On each of a robot's two shoulder joints, a filter membrane lets the housing breathe and needs a stiff, open cover against knocks and fingers. The cover lies on the 0.5 mm self-adhesive membrane in a moulded ring's recess, 152 mm across and 3 mm deep, supported only by a ledge outside Ø143, and should end flush with the ring. It must bear a hand's push of 100 N at 0 to 45 °C; 2,000 are needed a year.

Flush with the ring means 3 mm less the membrane, so I use 2.5 mm sheet. The disc is 151.5 mm across, which leaves 0.25 mm all round in the recess.

For air there are 271 holes of 4.2 mm in circles 6.7 mm apart, and two rim circles of 84 holes of 3 mm. The outermost circle lies partly over the ledge. The smallest web is 2 mm, and no hole admits a finger.

A solid disc held at its rim would see about 28 MPa under 100 N spread over a 20 mm spot. Only 2.5 of every 6.7 mm is metal between the main holes, which raises this to some 75 MPa. That is well below the yield of 5052-H32.

Laser cutting makes the 439 holes without a punch tool. Tumbling takes off the burrs before painting. The membrane's adhesive holds the disc, so it needs no screws.

The part in build123d (millimetres):

```python
"""Vent disc."""

import math
from dataclasses import dataclass
from typing import NamedTuple
from build123d import *

class Screws(NamedTuple):
    """A circle of n places for socket screws M m x length; the first stands at the angle start. only: the places that are taken, if not all."""
    pcd: float
    n: int
    m: float
    length: float
    start: float = 0
    only: tuple = ()

    def angles(self):
        return [self.start + 360 * k / self.n for k in self.only or range(self.n)]

    def spots(self):
        return [polar(self.pcd / 2, angle) for angle in self.angles()]


class Seat(NamedTuple):
    """A face that a flange is screwed to: pilot bore, tapped circles, their depth, and the dowel's radius and angle."""
    pilot: float
    pilot_depth: float
    circles: tuple = ()
    thread: float = 0
    dowel: tuple = ()


def polar(r, angle, *z):
    return (r * math.cos(math.radians(angle)), r * math.sin(math.radians(angle)), *z)


SINK = 0.5  # a counterbore is this much deeper than its head, and twice this wider
TUBE_TIGHT = 0.03
SEAL_W = 4
BEARING_W, BEARING_BOSS, WAVE_H = 7, 3, 1.5  # shaft bearings, the wall round them, the fitted height of their wave washer
WAVE_W, WAVE_PLAY = 3, 0.5  # the washer's strip, and its play in the bearing's seat
CAM_RELIEF, COLLAR_RELIEF = 0.5, 1  # the front plate stands back from the wave generator, and from the rotor's collar
STOP_T = 0.85
STOP_LAND = 1.3
CAP_CORD, SQUEEZE = 2, 0.8  # the cap's O-ring, and the share of the cord that its gland leaves
REGISTER = 2
MOUNT_PLACES, CARRIER_PLACES, LUG_PLACES = (1, 2, 3, 5, 6, 8, 9, 10), (0, 4, 7, 11), (2, 6, 9, 10)  # of twelve; uneven, so that all fits one way only
SHIM_T = 0.15  # friction shim under the flexspline's boss
WINDING_RIM = 3
CAM_WEB = 5
RING_T = 1.5
RING_GAP = 1
RING_CUP = 4
HEAD_T, HEAD_W, HEAD_SINK, TAIL_W, TAIL_LIP = 3, 13, 1.5, 4, 1  # read head and tail bearing in the encoder plate
ENCODER_SCREW = (2, 6)
SHEET_T = 2
SPACER_H = 4
BOARD_SCREW = (3, 16)
VENT_T = 2.5
VENT_PITCH, VENT_ROWS, VENT_HOLE = 6.7, 9, 4.2
VENT_RIM_ROWS, VENT_RIM_N, VENT_RIM_HOLE = (67, 72), 84, 3


@dataclass(eq=False)
class Size:
    """One size of joint module. Its axis is z, from the seam at z = 0 toward the cap; the branch points along +x."""
    name: str
    d: float  # housing
    front: float  # seam to the branch's axis
    back: float  # branch's axis to the cap
    branch: float  # joint's axis to the branch's face
    blend: float
    wall: float
    mouth: float
    seat: Seat  # on the branch
    seat_t: float
    tip_screws: Screws | None  # from inside the branch into an arm tube
    ring_d: float  # cap ring
    ring_h: float
    cap_d: float
    cap_screws: Screws
    o_ring: float  # free bore; it is stretched on
    ledge_t: float  # the housing's ledge, which the drive unit is screwed to
    mount_screws: Screws
    lug_w: float  # lugs for the heat plate and the board
    flange_d: float  # output flange
    flange_t: float
    spigot: tuple  # diameter, length
    flange_screws: Screws
    dowel: tuple
    hub_screws: Screws
    roller: tuple  # crossed roller bearing: outside, pitch circle, width, roller
    roller_flange: float  # on its outer ring, for the gear screws
    gear: int  # strain wave size: pitch circle in tenths of an inch
    ratio: int
    spline: tuple  # circular spline: outside, width
    boss: tuple  # flexspline's boss: outside, thickness
    case: tuple  # gear case: bore, length
    clamp_t: float
    flex_screws: Screws
    gear_screws: Screws
    cam_screws: Screws
    plate_d: float  # front plate
    plate_t: float
    tube: tuple  # cable tube: outside, wall
    tail_d: float  # its bearing
    shaft_d: float
    bearing_d: float
    wave: tuple  # its wave washer: thickness, waves, free height
    seal: tuple  # shaft seal: track, outside
    tube_seal_d: float
    motor: tuple  # stator outside, stator bore, rotor bore, stack, end winding
    carrier_wall: float
    carrier_t: float
    floor_t: float
    lead_slot: float  # way out for the motor's leads
    carrier_screw: tuple
    brake: tuple  # outside, height
    brake_screws: Screws
    pillars: Screws
    board_d: float
    pad: tuple  # gap pad between the bridge and the heat plate; the board presses 0.5 into it
    pad_y: float
    motor_nm: float
    brake_nm: float
    rated: float  # N m at the joint: within the motor's torque at 80% and the gear's limit for the mean load
    peak: float  # the gear's limit at start and stop
    speed: float
    key_start: float | None = None  # where the gear overhangs the flange screws, holes through it let the key in
    tube_tight: float = TUBE_TIGHT  # more in an aluminium flange, whose seat widens as it warms

    def __post_init__(self):
        self.length = self.front + self.back
        self.branch_d = self.d - 1
        self.cup_d = 2.54 * self.gear
        self.tube_bore = self.tube[0] - 2 * self.tube[1]
        self.stator_d, self.gap_d, self.rotor_bore, self.stack, self.winding = self.motor
        self.carrier_d = self.stator_d + 2 * self.carrier_wall
        self.coil_room = (self.bearing_d + 2 * BEARING_BOSS, self.stator_d - 2 * WINDING_RIM + 2)
        self.ledge_bore = self.carrier_d + 1
        self.plate_h = CAM_RELIEF + SEAL_W + WAVE_H + BEARING_W
        self.plate_boss = self.plate_h - COLLAR_RELIEF
        self.wave_d = self.bearing_d - WAVE_PLAY
        self.wave_bore = self.wave_d - 2 * WAVE_W
        self.flats, self.head_d = self.shaft_d - 2, self.shaft_d + 2 * HEAD_W
        self.cap_spigot = self.mouth - 0.5
        self.gland_d = self.cap_spigot + 2 * SQUEEZE * CAP_CORD
        self.carrier_screws = Screws(self.mount_screws.pcd, self.mount_screws.n, *self.carrier_screw, self.mount_screws.start, CARRIER_PLACES)
        self.ring_screws, self.head_screws = Screws(self.cam_screws.pcd, 3, *ENCODER_SCREW, 90), Screws(self.head_d - 5, 3, *ENCODER_SCREW, 90)
        self.board_screws = Screws(self.board_d - 8, 12, *BOARD_SCREW, 0, LUG_PLACES)
        self.key_holes = [] if self.key_start is None else self.flange_screws._replace(start=self.key_start).spots()
        # stations along the axis
        self.z_roller = self.flange_t - 1
        self.z_flex = self.z_roller + self.roller[2] - 1 + SHIM_T
        self.z_case = self.z_roller + self.roller[2] + self.roller_flange
        self.z_spline = self.z_case + self.case[1]
        self.z_plate = self.z_spline + self.spline[1]
        self.z_shaft = self.z_plate - 0.5 - REGISTER
        self.z_tube_seal = self.z_shaft - CAM_WEB - self.cam_screws.m - SINK
        self.z_bearing = self.z_plate + self.plate_h - BEARING_W
        self.z_carrier = self.z_plate + self.plate_t
        self.z_ledge = self.z_carrier + self.carrier_t
        self.z_mount = self.z_ledge + self.ledge_t
        self.z_stack = max(self.z_carrier + REGISTER, self.z_plate + self.plate_h + 1) + 0.5
        self.z_floor = self.z_stack + self.stack + self.winding + 1
        self.z_brake = self.z_floor + self.floor_t
        self.z_rear = self.z_brake - BEARING_W
        self.z_stop = self.z_brake - STOP_LAND - STOP_T
        self.z_ring = self.z_brake + self.brake[1] + RING_GAP
        self.z_tail = self.z_ring - RING_CUP
        self.z_head = self.z_ring + RING_T + RING_GAP
        self.z_encoder = self.z_head + HEAD_T - HEAD_SINK
        self.z_tube = (2 - self.spigot[1], self.z_head + HEAD_T + TAIL_W)
        self.z_heat = self.z_tube[1] + TAIL_LIP + 1
        self.z_board = self.z_heat + SHEET_T + SPACER_H


SHOULDER = Size(
    "Shoulder", d=184, front=115, back=104, branch=106, blend=14, ring_d=189, ring_h=9, cap_d=152, cap_screws=Screws(174, 4, 3, 8, 50),
    wall=6, mouth=164, o_ring=160, seat=Seat(140, 12, (Screws(162, 16, 6, 20),), 14, (81, 11.25)), seat_t=20, tip_screws=None,
    ledge_t=14, mount_screws=Screws(141, 12, 10, 35, 15, MOUNT_PLACES), lug_w=16,
    flange_d=172, flange_t=8, spigot=(140, 11), flange_screws=Screws(162, 16, 6, 20), dowel=(81, 11.25), hub_screws=Screws(90, 8, 10, 20, 22.5),
    roller=(150, 123, 28, 11), roller_flange=12, gear=45, ratio=160, spline=(155, 19), boss=(72, 5), case=(122, 18), clamp_t=4,
    flex_screws=Screws(54, 8, 12, 25), gear_screws=Screws(140, 12, 8, 55), cam_screws=Screws(38, 6, 4, 12),
    plate_d=156, plate_t=16, tube=(30, 1.5), tail_d=37, shaft_d=50, bearing_d=65, wave=(0.6, 4, 3.4), seal=(45, 52), tube_seal_d=47, motor=(115, 87, 72, 50, 6.5),
    carrier_wall=4, carrier_t=6, floor_t=7, lead_slot=20, carrier_screw=(6, 16), brake=(102, 19), brake_screws=Screws(91, 3, 4, 20, 105),
    pillars=Screws(112, 4, 3, 8, 60), board_d=160, pad=(44, 28, 4.5), pad_y=-42, motor_nm=8.2, brake_nm=8, rated=815, peak=1147, speed=120)
DISC_PLAY = 0.5
VENT_D = SHOULDER.cap_d - DISC_PLAY


def vent_rows():
    """Radius, number and diameter of the holes in each circle."""
    return [(row * VENT_PITCH, 6 * row or 1, VENT_HOLE) for row in range(VENT_ROWS + 1)] + [(r, VENT_RIM_N, VENT_RIM_HOLE) for r in VENT_RIM_ROWS]


holes = [Wire.make_circle(d / 2, Plane(polar(r, 360 * k / n, 0))) for r, n, d in vent_rows() for k in range(n)]
with BuildPart() as disc:
    extrude(Face(Wire.make_circle(VENT_D / 2), holes), VENT_T)

result = disc.part
```
